A robot's left side has a grey trim with a shallow curved recess. This panel fills it and hides the trim's hooks and mould openings. Height is from the floor; widths are unrolled at radius 250, from the trim's middle.

- Recess floor: radius 256.9. The panel's face must lie flush with the trim, at radius 259.
- Recess outline: open at the top, at height 225.7, to the slot that the robot's lidar looks out through; sides at ±220 down to 183.5, then sloping to ±105.5 at its floor line, 91.6 high. Corner radii are 29 and 174.
- A flat acrylic strip with round ends, 99 × 13 × 1.5 mm, stands upright in the panel, centred 155 high and 12 degrees toward the robot's front. It is taped to the recess floor.
- No visible fasteners.
- Knocked by chairs and wiped daily; 2,000 a year.

Flush with the trim and 0.1 mm of tape underneath leaves exactly 2 mm of thickness. The panel is injection moulded in ABS as a piece of cylinder, from radius 257 to 259. The trim's floor backs it up against knocks.

Its edge stays 0.3 mm inside the recess, which gives an even joint. At the top it ends 0.3 mm below the trim's edge, and the gate sits there, where it faces the slot above and not the room.

The strip's opening is 99.6 × 13.6 mm, which leaves the strip at least 0.2 mm all round. Its walls run parallel to the way the mould opens, although the strip sits 12 degrees off the middle, so no slide is needed. The strip's face ends up 0.5 mm below the panel's, out of the way of chair legs.

With the strip off centre the panel can't serve the robot's other side.

CAD program (FreeCAD, mm):

```python
"""Left panel, drawn round the robot's upright axis, with z up from the floor. The trim's middle lies at -y, and the robot's front is toward -x."""

import math
import FreeCAD as App
import Part
from FreeCAD import Vector

DRUM_R = 250
SHELL_Z1 = 226
TRIM_ANGLE, TRIM_HALF_ANGLE = 101, 54  # the rear ends mirror the front ends
TRIM_R = 259
TRIM_BEVEL = 15
PANEL_T = 2
LOWER_TRIM_Z, LOWER_TRIM_KNEE_Z, LOWER_TRIM_FLAT = 76, 176, 111
STRIP_ANGLE = 89
STRIP_Z = 155
STRIP_W = 13
STRIP_L = 99


def tan(degrees):
    return math.tan(math.radians(degrees))


def polar(r, degrees, z=0):
    """A point at an angle from -y, toward +x."""
    return Vector(r * math.sin(math.radians(degrees)), -r * math.cos(math.radians(degrees)), z)


def outline(corners):
    """The edges of an open line through corners (x, y) or, between its ends, (x, y, radius)."""
    points = [Vector(c[0], c[1], 0) for c in corners]
    edges, last = [], points[0]
    for k in range(1, len(corners)):
        here = points[k]
        if len(corners[k]) == 2:
            edges.append(Part.LineSegment(last, here).toShape())
            last = here
            continue
        radius = corners[k][2]
        back, on = (points[k - 1] - here).normalize(), (points[k + 1] - here).normalize()
        half = back.getAngle(on) / 2
        reach = radius / math.tan(half)
        start, end = here + back * reach, here + on * reach
        middle = here + (back + on).normalize() * (radius * (1 / math.sin(half) - 1))
        edges.append(Part.LineSegment(last, start).toShape())
        edges.append(Part.Arc(start, middle, end).toShape())
        last = end
    return edges


def mirrored(half):
    """Corners of a figure that is symmetric about x = 0, from those of its right half."""
    return [*half, *((-c[0], *c[1:]) for c in reversed(half))]


def trim_line():
    """The trim's outer edge, unrolled: (length round the drum, height). It starts and ends in the lidar slot."""
    half = DRUM_R * math.radians(TRIM_HALF_ANGLE)
    return outline(mirrored([(half, SHELL_Z1 + 20), (half, LOWER_TRIM_KNEE_Z, 45), (LOWER_TRIM_FLAT, LOWER_TRIM_Z, 190)]))


def point_along(edges, length, inset):
    """The point at a length along joined edges, moved inset to the inner side."""
    for edge in edges:
        if length <= edge.Length or edge is edges[-1]:
            break
        length -= edge.Length
    u = edge.getParameterByLength(min(length, edge.Length))
    return edge.valueAt(u) + edge.tangentAt(u).cross(Vector(0, 0, 1)) * inset


def panel_blank():
    """A curved sheet, centred on -y. Its edge lies inset from the trim's line."""
    r_in, r_out = TRIM_R - PANEL_T, TRIM_R
    inset = TRIM_BEVEL + 0.9
    line = trim_line()
    length = sum(edge.Length for edge in line)
    count = round(length / 7)
    stations = [k / count for k in range(count + 1)]
    points = [point_along(line, length * u, inset) for u in stations]

    def rail(r):
        curve = Part.BSplineCurve()
        curve.interpolate(Points=[polar(r, math.degrees(p.x / DRUM_R), p.y) for p in points], Parameters=stations)
        return curve.toShape()

    near, far = SHELL_Z1 - 0.5, SHELL_Z1 - 170
    profile = Part.Face(Part.makePolygon([
        Vector(r_in, 0, near),
        Vector(r_out, 0, near - (r_out - r_in) * tan(1.2)),
        Vector(r_out, 0, far),
        Vector(r_in, 0, far),
        Vector(r_in, 0, near),
    ]))
    # half a ring, from +x through -y to -x
    field = profile.revolve(Vector(0, 0, 0), Vector(0, 0, -1), 180)
    edge_surface = Part.makeRuledSurface(rail(r_in - 0.5), rail(r_out + 0.5))
    parts, _ = field.generalFuse([edge_surface])
    middle = polar((r_in + r_out) / 2, 0, STRIP_Z)
    return next(p for p in parts.Solids if p.isInside(middle, 1e-6, False))


def strip_slot():
    """An upright slot with round ends, cut toward -y."""
    x, y = polar(TRIM_R - PANEL_T / 2, STRIP_ANGLE - TRIM_ANGLE).x, -DRUM_R + 5
    r = (STRIP_W + 0.6) / 2
    z0, z1 = STRIP_Z - (STRIP_L - STRIP_W) / 2, STRIP_Z + (STRIP_L - STRIP_W) / 2
    wire = Part.Wire([
        Part.LineSegment(Vector(x + r, y, z0), Vector(x + r, y, z1)).toShape(),
        Part.Arc(Vector(x + r, y, z1), Vector(x, y, z1 + r), Vector(x - r, y, z1)).toShape(),
        Part.LineSegment(Vector(x - r, y, z1), Vector(x - r, y, z0)).toShape(),
        Part.Arc(Vector(x - r, y, z0), Vector(x, y, z0 - r), Vector(x + r, y, z0)).toShape(),
    ])
    return Part.Face(wire).extrude(Vector(0, -20, 0))


result = panel_blank().cut(strip_slot())
Part.show(result)
```
